Enclose a turntable's frame and drive. The frame is 238 mm square, and its flat top plate lies 126.5 mm above the bench, with M3 threads at (±70, ±70) from the spindle's axis.

Through the top come the spindle's hub, 48 mm across, and a sensor of 8 mm at (-70, 0). The platter turns with its underside 131 mm above the bench.

On the side at +y, a connection panel stands just inside the wall. It is 124 mm wide and reaches 46 mm up; its switch and sockets lie between x -42 and 29, up to 34 mm high. Above it, technicians must reach the belt, the motor and the board by hand. A flat door will close that way in, with four M3 screws at x ±92 and at 57 and 107 mm height.

No opening may pass a 2.5 mm probe. Nothing rests on the hood. 150 a year.

One folded box covers top and sides without welding. It is 1.5 mm DC01, laser cut, bent to an inside radius of 1.5 mm and powder coated. The box is 244 mm square and 127 high, and its rim stays 1 mm off the bench. Two walls are narrower and are folded first. They end 0.2 mm inside the other two, which closes the corners.

The top lies on the frame and is held by four screws. It leaves 3 mm under the platter, enough for low button heads. The holes for hub and sensor leave 2 mm all round, so the probe stays out.

At +y there is a notch 92 mm wide, up to 41 mm above the bench, for the sockets, with the panel behind it. Above a 12 mm strip is the doorway, 170 x 58 mm, large enough for a hand. The sheet is too thin for good threads, so the door's screws get holes for clinch nuts, 7 mm outside the doorway.

The model, in CadQuery:

```python
"""Hood."""

import math

import cadquery as cq

CLEAR = {2: 2.4, 2.5: 2.9, 3: 3.4, 4: 4.5, 5: 5.5, 6: 6.6, 8: 9}


def corners(x, y):
    return [(x, y), (-x, y), (-x, -y), (x, -y)]


PEDESTAL_W, PEDESTAL_H, SHEET_T, BEND_R, HOOD_BOTTOM, SEAM = 244, 128, 1.5, 1.5, 1, 0.2
DECK_TOP = PEDESTAL_H - SHEET_T
HUB_D = 48
SENSOR_AT = (-70, 0)
SENSOR = (8, 30)
HOOD_SCREWS_AT = corners(70, 70)  # under the platter
DOOR, DOOR_Z, DOOR_LAP, DOOR_R, CLINCH_NUT = (170, 58), 82, 12, 4, (6.3, 1.5, 4.2, 1.4)  # reaches belt, motor and board from behind; head and shank of its nuts
DOOR_SCREWS_AT = corners(DOOR[0] / 2 + DOOR_LAP / 2 + 1, DOOR[1] / 2 - DOOR_R)
PANEL_X = 0
PANEL_NOTCH = (92, 41)
HOOD_FLAT = PEDESTAL_W / 2 - BEND_R - SHEET_T  # half the flat of the top
HOOD_HOLES = [((0, 0), HUB_D + 4), (SENSOR_AT, SENSOR[0] + 4), *((at, CLEAR[3]) for at in HOOD_SCREWS_AT)]
HOOD_WALLS = {0: PEDESTAL_W / 2 - SHEET_T - SEAM, 180: PEDESTAL_W / 2 - SHEET_T - SEAM, 90: PEDESTAL_W / 2, 270: PEDESTAL_W / 2}  # direction: half width

knee = PEDESTAL_H - BEND_R - SHEET_T


def bend():
    """A quarter bend along the +x edge of the top."""
    inner, outer = BEND_R, BEND_R + SHEET_T
    c = math.sqrt(0.5)
    return (
        cq.Workplane("XZ", origin=(HOOD_FLAT, 0, knee))
        .moveTo(inner, 0)
        .lineTo(outer, 0)
        .threePointArc((outer * c, outer * c), (0, outer))
        .lineTo(0, inner)
        .threePointArc((inner * c, inner * c), (inner, 0))
        .close()
        .extrude(HOOD_FLAT, both=True)
    )


def wall(width, height):
    return cq.Workplane("XY", origin=((PEDESTAL_W - SHEET_T) / 2, 0, HOOD_BOTTOM)).box(
        SHEET_T, width, height, centered=(True, True, False)
    )


def doorway():
    return (
        cq.Sketch()
        .rect(*DOOR)
        .vertices()
        .fillet(DOOR_R)
        .reset()
        .push(DOOR_SCREWS_AT)
        .circle(CLINCH_NUT[2] / 2)
        .reset()
    )


top = cq.Workplane("XY", origin=(0, 0, DECK_TOP)).rect(2 * HOOD_FLAT, 2 * HOOD_FLAT)
for at, d in HOOD_HOLES:
    top = top.pushPoints([at]).circle(d / 2)
hood = top.extrude(SHEET_T)

for angle, half in HOOD_WALLS.items():
    side = (
        bend()
        .union(wall(2 * HOOD_FLAT, knee - HOOD_BOTTOM))
        .union(wall(2 * half, knee - HOOD_BOTTOM - SHEET_T))
    )
    hood = hood.union(side.rotate((0, 0, 0), (0, 0, 1), angle))

notch = cq.Workplane("XY", origin=(PANEL_X, PEDESTAL_W / 2, 0)).box(
    PANEL_NOTCH[0], 4 * SHEET_T, PANEL_NOTCH[1], centered=(True, True, False)
)
door = cq.Workplane("XZ", origin=(0, PEDESTAL_W / 2, DOOR_Z)).placeSketch(doorway()).extrude(SHEET_T)

result = hood.cut(notch).cut(door)
```
